- Side of a small tower that carries a laser scanner and an antenna. The tower consists of a front and a rear frame of 30 mm profile; nothing else ties the two together along its sides.
- Frames: 298 mm high, outer faces 210 mm apart, post centres 180 mm apart.
- At each post, 15 mm from top and bottom, an M8 screw comes in from the side and holds the frame's own corner together.
- Load: 200 N fore and aft at the top, shared by the two sides. The scanner's aim suffers if the tower leans.
- Rain and drifting spray; twenty a year.

Two loose frames would fold over like a parallelogram. A diagonal strut would stop that, but the side has to be closed anyway, and a flat sheet is far stiffer in its own plane. So the panel does both jobs.

It is 1 mm 5052, laser-cut to the frames' outline of 210 × 298 mm and painted. Four 9 mm holes sit 15 mm in from the corners, under the M8 screws that already hold the frames, so the panel needs no fixings of its own.

Each side takes 100 N. The racking moment, 100 × 268 mm, spread over posts 180 mm apart, comes to about 90 N at each screw. Bearing on 8 × 1 mm that would be 11 MPa, and in practice the clamped joint carries it by friction. Thicker sheet would only add weight high up.

The model, in build123d:

```python
"""Upper side panel."""

from functools import cache
from build123d import *

CLEAR = {2.5: 2.9, 3: 3.4, 4: 4.5, 5: 5.5, 6: 6.6, 8: 9}
BOARD_MARGIN = 5
POST = 30
PANEL_T = 1
TOWER_FRONT, TOWER_REAR = -445, -235
TOWER_L = TOWER_REAR - TOWER_FRONT
UPPER_H = 298
CUT = Mode.SUBTRACT


def corners(size, margin=BOARD_MARGIN):
    return [(a * (size[0] / 2 - margin), b * (size[1] / 2 - margin)) for a in (-1, 1) for b in (-1, 1)]


@cache
def make_upper_side_panel():
    with BuildPart() as panel:
        with BuildSketch():
            RectangleRounded(TOWER_L, UPPER_H, 1.5)
            with Locations(*corners((TOWER_L, UPPER_H), POST / 2)):
                Circle(CLEAR[8] / 2, mode=CUT)
        extrude(amount=PANEL_T / 2, both=True)
    return panel.part


result = make_upper_side_panel()
```
